Joins a power receptacle to a servo motor's housing and leads the wires round the corner.

- Datum: centre of the gasket on the housing's flat top; x across, y to the rear, z up, in mm.
- Gasket: 41 square. Four M3 threads in the housing at x ±16, y -12 and 15.5.
- Wires rise through a slot 19 x 21 centred at y 6. An earth screw stands at x 2, y -10.5.
- Receptacle: faces -y, axis at z 34, flange 40 square, four M3 screws on a 29.4 square. Its tail is at most 19.8 across and reaches about 9 into the block.
- Eight leads turn from upward to forward inside, and are fitted from above: three of 4 mm, an earth lead of 3.6, two of 1.8 and two of 1.6. A separate lid closes the top, held by one M3 screw from the rear, with a nylon sealing washer 7 across under its head.
- Room: 72 wide, 75 high.
- Coolant splash; 100 °C and more.
- 3,000 a year.

The block is a thin-walled box with deep recesses, which suits die casting in A380; one slide forms what the two die halves can't. Bottom, top and front are milled, because they seal. A fourth sealing face, round the lid screw's hole, is cut with that hole.

It is 52 mm high and 40 mm wide, like the receptacle's flange, on a 42 mm base that covers the gasket. The wire room runs right through from top to bottom. It is a cross, at the top 21 x 34 mm along the motor for the leads' bends, and 34 x 12.5 mm across, so leads can pass side by side. A 20 mm bore opens it to the receptacle.

The housing screws stand outside this room, so their holes don't leak into it. At the rear the block narrows to 25 mm and leaves the screws open from above. At the front, 6 mm holes lead the key down to them. A 3.4 mm hole in the rear wall, 4 mm below the top, takes the lid's screw. It opens into the wire room, so the washer under the screw's head must seal too. On the bare cast face it would lie right across the die's parting line, from which the draft drops the face by 0.06 mm at the washer's edges, and coolant could creep in. So a flat 9 mm across and 0.3 mm deep is cut round this hole when the hole is drilled. It runs out over the top edge, where an 8 mm flat would leave a feather edge. It leaves 2.8 mm of wall at the hole, and 2.7 mm at the top for the lid to seal on.

The part in CadQuery (millimetres):

```python
"""Connector block."""

import math
import cadquery as cq

STOCK = 0.5  # left on cast faces for the cutter
DRAFT, CORE_DRAFT = 1, 3
PITCH = {3: 0.5, 4: 0.7, 5: 0.8, 8: 1.25, 10: 1.5}
TAP_DRILL = {3: 2.5, 4: 3.3, 5: 4.2, 8: 6.8, 10: 8.5}
CLEAR = {3: 3.4, 4: 4.5, 5: 5.5, 8: 9}


def quadrants(x, y):
    return [(x, y), (-x, y), (-x, -y), (x, -y)]


def lean(depth, angle=DRAFT):
    return depth * math.tan(math.radians(angle))


BASE_W, BASE_T, BLOCK_W, BLOCK_H, BLOCK_FRONT, BLOCK_REAR = 42, 6, 40, 52, -23, 20
BLOCK_SCREWS = [(x, y) for y in (-12, 15.5) for x in (-16, 16)]
RELIEF_X, RELIEF_Y, RELIEF_TOP, REAR_RELIEF_Y = 12.5, (-16.5, -8), 33, 10
ROOM, ROOM_WIDE, ACCESS_D = (10.5, -17, 17), (17, -5.5, 7), 6  # half width, from y, to y
LID_SCREW_Z = 48
LID_FLAT = (9, 0.3)  # under the lid screw's sealing washer: across, depth
POWER_Z = 34
POWER_BORE_D = 20
POWER_BORE_L = 8
POWER_SCREWS = quadrants(29.4 / 2, 29.4 / 2)  # as for MIL-C-5015, shell 20


def nearest(things, *point):
    return min(things, key=lambda thing: (thing.Center() - cq.Vector(*point)).Length)


def outline(points):
    """A closed outline; a third number rounds that corner."""
    wire = cq.Wire.makePolygon([cq.Vector(*point[:2]) for point in points], close=True)
    for x, y, radius in [point for point in points if len(point) == 3]:
        wire = wire.fillet2D(radius, [nearest(wire.Vertices(), x, y)])
    return wire


def drafted(points, plane, depth, draft=DRAFT):
    """An outline on a plane, drawn out along the normal and narrowing with the draft."""
    foot = outline(points)
    end = foot.offset2D(-lean(abs(depth), draft), "intersection")[0]
    solid = cq.Solid.makeLoft([foot, end.moved(cq.Location(cq.Vector(0, 0, depth)))])
    return cq.Workplane(obj=solid.moved(plane.location))


def drill_depth(d, thread):
    return thread + 2 * PITCH[d]


def tapped(d, thread):
    """A blind metric thread from z = 0 down, with the drill's point."""
    drill, depth = TAP_DRILL[d], drill_depth(d, thread)
    return (
        cq.Workplane("XZ")
        .polyline([(0, 0), (d / 2, 0), (d / 2, -thread), (drill / 2, -thread),
                   (drill / 2, -depth), (0, -depth - lean(drill / 2, 20))])
        .close()
        .revolve(360, (0, 0), (0, 1))
        .val()
    )


def core_pin(d, depth, draft=CORE_DRAFT):
    """A cast hole from z = 0 down."""
    return cq.Solid.makeCone(d / 2 - lean(depth, draft), d / 2, depth, cq.Vector(0, 0, -depth))


def block_casting():
    stock = STOCK + lean(BASE_W / 2) / 2  # at the parting, in the middle
    half, neck = BASE_W / 2, POWER_Z - BLOCK_W / 2
    block = drafted(
        [(-half, -stock), (half, -stock), (half, BASE_T + 1), (BLOCK_REAR, BASE_T + 2), (BLOCK_REAR, BLOCK_H + stock),
         (BLOCK_FRONT - stock, BLOCK_H + stock), (BLOCK_FRONT - stock, neck), (-half, neck)],
        cq.Plane.named("YZ"), half)
    block = block.cut(
        cq.Workplane("XY")
        .box(2, 2 * BASE_W, BLOCK_H, centered=(False, True, False))
        .translate((BLOCK_W / 2, 0, BASE_T + STOCK))
    )
    flank, out = cq.Plane.named("YZ", (half + 1, 0, 0)), half + 1 - RELIEF_X
    front_relief = [(-2 * half, BASE_T), (RELIEF_Y[1], BASE_T, 1), (RELIEF_Y[1], RELIEF_TOP, 1), (RELIEF_Y[0], RELIEF_TOP - 4, 1),
                    (RELIEF_Y[0], neck + 0.5, 1), (-2 * half, neck + 0.5)]
    rear_relief = [(REAR_RELIEF_Y, BASE_T, 1), (2 * half, BASE_T), (2 * half, 2 * BLOCK_H), (REAR_RELIEF_Y, 2 * BLOCK_H)]
    for relief in (front_relief, rear_relief):
        block = block.cut(drafted(relief, flank, -out, CORE_DRAFT))
    return block.mirror("YZ", union=True).cut(block_cores())


def block_cores():
    """The cross-shaped room for the leads, and leads for the two access holes."""
    (half, front, rear), (wide, wide_front, wide_rear) = ROOM, ROOM_WIDE
    cross = [(-half, front), (half, front), (half, wide_front), (wide, wide_front),
             (wide, wide_rear), (half, wide_rear), (half, rear), (-half, rear),
             (-half, wide_rear), (-wide, wide_rear), (-wide, wide_front), (-half, wide_front)]
    top = cq.Plane.named("XY", (0, 0, BLOCK_H + 1))
    room = drafted([(x, y, 2) for x, y in cross], top, -(BLOCK_H + 3))
    pin = core_pin(ACCESS_D - 0.3, BLOCK_H - RELIEF_TOP, 1.5)
    pins = cq.Workplane(top).pushPoints(BLOCK_SCREWS[:2]).eachpoint(lambda loc: pin.moved(loc), True)
    return room.union(pins)


POWER_FACE = cq.Plane(origin=(0, BLOCK_FRONT, POWER_Z), xDir=(1, 0, 0), normal=(0, -1, 0))
BLOCK_BACK = cq.Plane(origin=(0, BLOCK_REAR, LID_SCREW_Z), xDir=(-1, 0, 0), normal=(0, 1, 0))
POWER_THREAD = 7.5

# the three sealing faces that are milled whole
block = block_casting().intersect(
    cq.Workplane("XY")
    .box(2 * BASE_W, 2 * BASE_W, BLOCK_H, centered=(True, False, False))
    .translate((0, BLOCK_FRONT, 0))
)

block = (
    block.copyWorkplane(cq.Workplane("XY", origin=(0, 0, BLOCK_H)))
    .pushPoints(BLOCK_SCREWS)
    .cboreHole(CLEAR[3], ACCESS_D, BLOCK_H - BASE_T)
)

power_screw = tapped(3, POWER_THREAD)
block = (
    block.cut(cq.Workplane(POWER_FACE).circle(POWER_BORE_D / 2).extrude(-POWER_BORE_L))
    .copyWorkplane(cq.Workplane(POWER_FACE))
    .pushPoints(POWER_SCREWS)
    .cutEach(lambda loc: power_screw.moved(loc), True)
)

block = (
    block
    .cut(cq.Workplane(BLOCK_BACK).circle(LID_FLAT[0] / 2).extrude(LID_FLAT[1], both=True))  # half of it stands clear of the cast face
    .cut(cq.Workplane(BLOCK_BACK).circle(CLEAR[3] / 2).extrude(-5))
)

result = block
```
